On a 35 mm conveyor shaft, a drive sprocket needs a face to stop against, so that it is always fitted in the same place and cannot creep toward the bearing beside it.

Measured along the shaft from the end of the bearing's inner ring, the sprocket's hub begins at 106.5 mm. The ring is 48 in outside diameter, the hub 59; the hub's bore has a keyway 10 wide and 3.3 deep. Both turn with the shaft, and so will your piece. Between them, from 50.5 to 55.5 mm, the shaft passes through a fixed guard plate, in a slot 46 wide. Set screws hold the hub, so only small axial forces remain. The shaft is open to view and to the air of a dry hall. Wheels and bearings are slid onto it from its ends. 30 a year.

A loose ring of tube that fills the gap is all this takes. Both neighbours turn with the shaft, so nothing rubs, and there is hardly any load.

I saw it from aluminium tube, 40 outside with a 2 mm wall. The bore of 36 slides over the 35 mm shaft without any machining. The outside stays below both the 48 mm ring and the 59 mm hub, so each end bears on its full face, but for the 10 mm where the hub's keyway crosses it. In the guard's 46 mm slot the tube keeps about 2.5 mm clear, its play on the shaft counted.

The length is 106, half a millimetre less than the gap. A longer ring could press on the bearing when the hub is pushed home; this one still fixes the sprocket's place closely enough for its chain.

The tube is anodised, so it stays clean on the open shaft without paint, which would be scraped off in the bore.

CAD program (OpenSCAD, mm):

```openscad
// Short sleeve, with the shaft along z and the middle of its length at z = 0, not at the bearing's ring.

$fn = 96;
eps = 0.01;

FLANGE_UNIT = [130, 90, 16, 34, 48, 44, 12];  // bore 35: bolt centres, width, flange, housing, collar, length, bolt
CHAIN_10B = [15.875, 10.16, 9.65, 14.7, 1.7, 9];  // ISO 606: pitch, roller, inner width, plate height, plate, tooth width
STRANDS = [-540, 0, 540];
RAIL = [60, 100, 3];
RAIL_PLATE = 8;
HEAD_X = RAIL[0] / 2 + RAIL_PLATE;
SLEEVE = [40, 2];  // diameter, wall
SPROCKET_HUB = [59, 40];  // diameter, length
DRIVE_X = -347;

drive_key = DRIVE_X + (SPROCKET_HUB[1] - CHAIN_10B[5]) / 2;
gap = [STRANDS[0] + HEAD_X + FLANGE_UNIT[5], drive_key - SPROCKET_HUB[1] / 2];  // from the bearing to the drive sprocket's hub

module spacer(d, wall, long) {
    difference() {
        cylinder(d = d, h = long, center = true);
        cylinder(d = d - 2 * wall, h = long + 2 * eps, center = true);
    }
}

spacer(SLEEVE[0], SLEEVE[1], floor(gap[1] - gap[0] - 0.2));
```
